- Goes under the screw heads that clamp a robot's aluminium upper arm to its elbow reducer.
- Ten M8 × 40 screws on Ø74, heads Ø13, each tightened to about 28 kN. Counted from a dowel at 0°, the first is at 18° and the rest follow every 36°.
- The Ø6 dowel, on the same circle, must not work its way out.
- The arm is 20 thick here, with Ø9 holes. Its aluminium yields at about 165 MPa.
- The reducer's threads are 16.8 deep and need at least 12 of engagement.
- The faced floor is Ø94. A grease plug inside the circle needs everything within Ø52 left free.
- The joint carries 412 N m at peak, both ways.
- 300 a year, hosed daily.

Without help, each head would press on (13² − 9²) × π/4 = 69 mm² of aluminium: 28,000 / 69 = 405 MPa, far above yield. The preload would sink away.

A steel ring spreads it. At 4.76 mm thick, with the pressure widening at 45°, each screw bears on a circle of about 22.5 mm, cut off at the ring's 18 mm width, which gives about 95 MPa. The thickness also suits the screws: 40 − 20 − 4.76 = 15.2 mm of thread, between the 12 needed and the 16.8 available.

The ring runs from Ø56 to Ø92, clear of the grease plug inside and of the floor's edge outside. It has ten Ø9 holes and none at the dowel, so solid metal covers the dowel and keeps it in.

C45 is hard enough under the heads as it comes. A flat ring with holes is a laser job, with both faces deburred so that it lies flat. Blackening would hardly keep out water: the ring would rust under the daily hosing and the wet aluminium beneath it would corrode. So it is zinc-plated, about 8 µm thick, after deburring. That takes less than 0.02 mm off the holes' diameter, and the screws still pass freely.

The part in build123d (millimetres):

```python
"""J3 load ring, of C45, zinc-plated about 8 µm thick after deburring."""

from build123d import *

class Sizes:
    """The named sizes of one piece or unit."""

    def __init__(self, **sizes):
        vars(self).update(sizes)


UPPER_ARM = 690  # J2 to J3
CLEAR = {3: 3.4, 4: 4.5, 5: 5.5, 6: 6.6, 8: 9, 10: 11, 16: 18, 20: 22}  # ISO 273
SERVO_130 = Sizes(frame=130, corner=22, pilot=110, pilot_h=6, circle=145, screws=4, m=8, thread=16, flange=12, stator=85, brake=118, cap=96, cap_l=30, length=170, rotor=72, shaft=22, shaft_l=55, key=(6, 6, 32), plug=(16, 26, 24), encoder=68)
SERVO_80 = Sizes(frame=80, corner=10, pilot=70, pilot_h=3, circle=90, screws=4, m=6, thread=14, flange=8, stator=70, brake=76, cap=66, cap_l=24, length=120, rotor=42, shaft=19, shaft_l=35, key=(6, 6, 25), plug=(14, 20, 18), encoder=51)
RV2 = Sizes(od=190, flange=20, circle=175, screws=12, m=8, thread=17, pilot=160, depth=30, nose=150, nose_z=29, carrier=130, face=35, out_circle=100, out_screws=12, out_m=10, ratio=121,
            back_circle=144, back_m=6, spigot=124, o_ring=(128, 2.5), adapter=24, sink=9, sleeve=35, seal=47, port=28.5, outlet=90, inlet=-150, link=50, dowel=8, motor=SERVO_130)
RV3 = Sizes(od=145, flange=18, circle=134, screws=12, m=6, thread=14, pilot=122, depth=28, nose=116, nose_z=25, carrier=100, face=31, out_circle=74, out_screws=10, out_m=8, ratio=81,
            back_circle=108, back_m=5, spigot=90, o_ring=(94, 2), adapter=20, sink=8, sleeve=30, seal=42, port=17, outlet=180, inlet=150, link=36, dowel=6, motor=SERVO_80)
STOP2 = Sizes(pin=20, proud=28, buffer=45, boss=48, r=127.5)
STOP3 = Sizes(pin=20, proud=28, buffer=40, boss=40, r=98)
ARM_HUBS = [Sizes(joint="J2", x=0, pad=90, recess=63, tip=21, reach=138, cable=(-130, 0), ring=(78, 122), rv=RV2, stop=STOP2, ear=(20, 123, 44), tail=(10, 150, 66)),
            Sizes(joint="J3", x=UPPER_ARM, pad=68, recess=48, tip=20, reach=-112, cable=(-138, 15), ring=(56, 92), rv=RV3, stop=STOP3, ear=(18, 93, 53), tail=(8, 95, 58))]  # cable: y and lean of the conduit's way
LOAD_RING_T = 4.76  # steel rings under the carrier screws' heads


def ring(face, circle, count, start=0):
    return [face * Rot(0, 0, start + 360 * k / count) * Pos(circle / 2, 0, 0) for k in range(count)]


def output_screws(face, unit):
    return ring(face, unit.out_circle, unit.out_screws, 180 / unit.out_screws)


O = Location()
hub = ARM_HUBS[1]

with BuildPart() as plate:
    with BuildSketch():
        Circle(hub.ring[1] / 2)
        Circle(hub.ring[0] / 2, mode=Mode.SUBTRACT)
        with Locations(*output_screws(O, hub.rv)):
            Circle(CLEAR[hub.rv.out_m] / 2, mode=Mode.SUBTRACT)
    extrude(amount=LOAD_RING_T)

result = plate.part
```
